Please design the piece that ends the travel of a rotary switch shaft at 45 degrees either side of its middle position. People lean on the lever, so allow 6 N·m at either end.

All from the shaft's axis:
- The shaft is 6 mm square, with two of its sides horizontal at mid-position, and the piece slides on to it.
- The plastic housing has two opposed stop faces for each end position. Each is parallel to a line through the axis, 3.1 mm from it, and starts 8 mm out. At mid-position those lines lie 45 degrees either side of horizontal.
- Other parts of the housing keep the piece within 15.4 mm radius, and within 8.5 mm except where it meets the stops.
- Along the shaft there is 2.65 mm between a wheel and a bearing boss.

Damp, greased surroundings. 50,000 a year.

Two opposed tabs share the blow and put no side load on the shaft. They reach 15 mm out and are 6 mm wide, so their flat sides meet the stop faces with 0.1 mm to spare.

The plate is blanked from 2.5 mm S355 and zinc plated, which leaves 0.15 mm of play along the shaft. If the tabs bear only at the end of their straight sides, 13.7 mm out, each takes 6,000 / (2 x 13.7) = 219 N. At the root, 7.5 mm out, that gives 219 x 6.2 / 15 mm³ = 90.5 MPa. Should one tab strike first it sees 181 MPa, about half of yield.

The hub widens to 15 mm across the tabs, with rounded corners, and keeps at least 3 mm of steel round the 6.1 mm square hole. It stays inside the 8.5 mm circle as it turns.

The model, in FreeCAD:

```python
"""Stop plate."""

import math

import FreeCAD as App
import Part
from FreeCAD import Vector

PLAY = 0.1
SHAFT = 6
SQUARE = SHAFT + PLAY
STOP_R = 15
STOP_HUB = 7.5
STOP_W = 6
STOP_T = 2.5


def mirrored(*quarter):
    """The corners (x, y, radius) of an outline with two axes of symmetry, from those of its first quadrant."""
    half = [*quarter, *((-x, y, r) for x, y, r in reversed(quarter))]
    return half + [(-x, -y, r) for x, y, r in half]


STOP_OUTLINE = mirrored((STOP_R, STOP_W / 2, 1.3), (STOP_HUB, STOP_W / 2, 2), (STOP_W / 2, STOP_HUB, 3))


def blank(corners):
    """The face inside an outline with rounded corners."""
    points = [Vector(x, y, 0) for x, y, r in corners]
    arcs = []
    for i, corner in enumerate(points):
        radius = corners[i][2]
        back = (points[i - 1] - corner).normalize()
        ahead = (points[(i + 1) % len(points)] - corner).normalize()
        inward = (back + ahead).normalize()
        half_angle = back.getAngle(ahead) / 2
        setback = radius / math.tan(half_angle)
        middle = corner + inward * (radius / math.sin(half_angle) - radius)
        arcs.append((corner + back * setback, middle, corner + ahead * setback))

    edges = []
    for i, arc in enumerate(arcs):
        edges.append(Part.LineSegment(arcs[i - 1][2], arc[0]).toShape())
        edges.append(Part.Arc(*arc).toShape())
    return Part.Face(Part.Wire(edges))


plate = blank(STOP_OUTLINE).extrude(Vector(0, 0, STOP_T))
hole = Part.makeBox(SQUARE, SQUARE, STOP_T + 2, Vector(-SQUARE / 2, -SQUARE / 2, -1))

result = plate.cut(hole)
Part.show(result)
```
